Housing for the motor of a spinning-disc spray head, 400 a year. z = 0 is the motor's front face, up is toward the boom, x points outward. In use the outer side is tipped up by 23 degrees.

- Motor: 27.7 across, 47 long, front edge rounded 0.9, 10 x 2 boss in front, M2.5 threads at y ±8. The shaft points down.
- Disc: 60 across, wetted face at z -11, 8,000 rpm. Its trough, 1.5 deep, lies between radius 8 and 12.5 and must receive the jet.
- Feed: an M6 check valve, threaded over 13 mm, on the outer side, pointing 45 degrees outward and up. The liquid must leave it at x 18, z -3.
- Above: a head closes the body at z 54. Its 27.7 spigot goes 6 down, with an O-ring of 2 mm cord in a groove 25 across. Two 2.9 tapping screws at y ±19.

Keep spray off the motor, and let out any liquid that gets in.

A sleeve, a shroud, a slanted feed and two screw ears in one piece would need a mould with several slides. At 400 a year it is printed in PA12 powder instead, which also stands the chemicals.

The sleeve is 32 mm outside and 28.1 inside, which gives the motor 0.2 mm all round. In that bore the O-ring is squeezed from 2 to 1.55 mm, and a 0.8 mm cone at the mouth leads it in. The floor is 2 mm thick, with holes for the boss and the two motor screws.

From the floor a 2 mm shroud slopes down and out to 64 mm, wider than the disc. It ends 4 mm above the wetted face and keeps thrown liquid from rising.

The feed boss is 13 mm across with a 5.2 mm pilot, in which the valve forms its own thread. At 45 degrees the jet falls 8 mm to the trough's mouth and enters it at radius 18 - 8 = 10, 2 mm from the inner edge and 2.5 mm from the outer. It meets the trough's floor 1.5 mm lower, at radius 8.5. A 2 mm drain pierces the floor on the inner side, its lowest point when tipped. The motor stands over it, but the motor's rounded edge leaves the outer 0.9 mm open. Ears 11 mm deep take the head's screws.

The part in OpenSCAD (millimetres):

```openscad
// Atomiser body. Here z counts from the boom's axis, and the motor's front face lies at z = -88.

$fn = 96;

eps = 0.01;
SIDES = [1, -1];
CLEAR_2_5 = 2.9;
ATOMISER_D = 32;
BODY_TOP = -34;
SPINNER_Z = -88;
BODY_FLOOR = 2;
BODY_SCREW_Y = 19;
BODY_EAR_D = 7;
BODY_EAR_H = 11;
DRAIN_D = 2;
SPINNER_D = 27.7;
SPINNER_BOSS = 10;
SPINNER_SCREW_Y = 8;
SHROUD_D = 64;
SHROUD_Z = -95;
SHROUD_T = 2;
PRINT_PLAY = 0.2;
FEED_X = 18;
FEED_Z = -91;
FEED_TILT = 45;
FEED_D = 13;
FEED_L = 13;
FEED_PILOT = 5.2;
TAPPING_PILOT = 2.4;

floor_z = SPINNER_Z - BODY_FLOOR;
r = ATOMISER_D / 2;

// the check valve's seat
module feed() {
    translate([FEED_X, 0, FEED_Z]) rotate([0, FEED_TILT, 0]) children();
}

module shell() {
    rotate_extrude()
        polygon([
            [0, BODY_TOP],
            [r, BODY_TOP],
            [r, floor_z + SHROUD_T],
            [SHROUD_D / 2, SHROUD_Z + SHROUD_T],
            [SHROUD_D / 2, SHROUD_Z],
            [r, floor_z],
            [0, floor_z]
        ]);
}

module ears() {
    translate([0, 0, BODY_TOP - BODY_EAR_H])
        linear_extrude(BODY_EAR_H)
            difference() {
                hull()
                    for (s = SIDES)
                        translate([0, s * BODY_SCREW_Y]) circle(d = BODY_EAR_D);
                for (s = SIDES)
                    translate([0, s * BODY_SCREW_Y]) circle(d = TAPPING_PILOT);
            }
}

module floor_hole(d) {
    translate([0, 0, SPINNER_Z - 2 * BODY_FLOOR])
        cylinder(d = d, h = 2 * BODY_FLOOR + eps);
}

difference() {
    union() {
        shell();
        ears();
        feed() cylinder(d = FEED_D, h = FEED_L);
    }

    // the check valve forms its own M6 thread
    feed()
        translate([0, 0, -FEED_L])
            cylinder(d = FEED_PILOT, h = 2 * FEED_L + eps);

    translate([0, 0, SPINNER_Z])
        cylinder(r = SPINNER_D / 2 + PRINT_PLAY, h = BODY_TOP - SPINNER_Z + eps);
    floor_hole(SPINNER_BOSS + 2 * PRINT_PLAY);
    for (s = SIDES)
        translate([0, s * SPINNER_SCREW_Y, 0]) floor_hole(CLEAR_2_5);

    // at the floor's lowest point
    translate([-SPINNER_D / 2 + DRAIN_D / 2, 0, 0]) floor_hole(DRAIN_D);

    // leads the O-ring in
    translate([0, 0, BODY_TOP - 1])
        cylinder(r1 = SPINNER_D / 2, r2 = SPINNER_D / 2 + 1 + eps, h = 1 + eps);
}
```
